The lift screw of our benchtop tape expander ends in a bearing under the base plate, with its open end toward the bench. I'd like that end closed: the screw turns at up to 600 rpm close to where people put their fingers when they lift the machine, and its grease would drip on the bench.

The datum is the underside of the bearing support's flange. The flange is 52 mm round, cut to 42 over two pairs of flats, and 7 thick. Its bore is 26 mm and open. The shaft's end stays 1 mm inside the bore, and everything else that turns lies deeper. Four M4 screws on a 42 mm circle, at 45 degrees to the flats, hold the flange to the base from below. The bench is 53 mm further down.

There is no load except handling. Build quantity is 60 a year.

Nothing projects from the bore, so a flat plate closes it: the shaft's end keeps 1 mm of air above the cap. A cup would need forming and gain nothing.

I cut it by laser from 2 mm galvanised sheet, which needs no further finish under the machine. The outline follows the flange, 52 mm round and 42 over the flats, so no edge stands out to catch a hand.

Four 4.5 mm holes on the 42 mm circle let the support's own screws hold the cap as well. It needs no threads of its own. From each hole to the round edge there remain 26 − 21 − 2.25 = 2.75 mm of sheet. There is no hole in the middle, so the cap also catches the grease that works its way down the screw.

The model, in build123d:

```python
"""Bearing cap, drawn upside down: z = 0 lies against the underside of the support's flange, and z points to the bench."""

import math
from build123d import *

def polar(r, angle):
    return r * math.cos(math.radians(angle)), r * math.sin(math.radians(angle))


def circle_of(r, count, start=0):
    return [polar(r, start + k * 360 / count) for k in range(count)]


CLEAR = {3: 3.4, 4: 4.5, 5: 5.5, 6: 6.6, 8: 9}
UP = (0, 0, 1)
REAR = (0, 1, 0)
LEFT = (-1, 0, 0)
RIGHT = (1, 0, 0)
FREE_FLANGE = 52
FREE_FLATS = 42
FREE_SCREWS = circle_of(21, 4, 45)
CAP_T = 2
HANGS = (Align.CENTER, Align.CENTER, Align.MAX)


def at(x, y, z, out=UP):
    return Plane((x, y, z), x_dir=REAR if out[0] else LEFT if out == REAR else RIGHT, z_dir=out).location


def level(points, z, out=UP):
    return [at(x, y, z, out) for x, y in points]


def drill(places, d, deep):
    with Locations(*places):
        Cylinder(d / 2, deep, align=HANGS, mode=Mode.SUBTRACT)


with BuildPart() as cap:
    with BuildSketch():
        Circle(FREE_FLANGE / 2)
        Rectangle(FREE_FLATS, FREE_FLATS, mode=Mode.INTERSECT)
    extrude(amount=CAP_T)
    drill(level(FREE_SCREWS, CAP_T), CLEAR[4], CAP_T)

result = cap.part
```
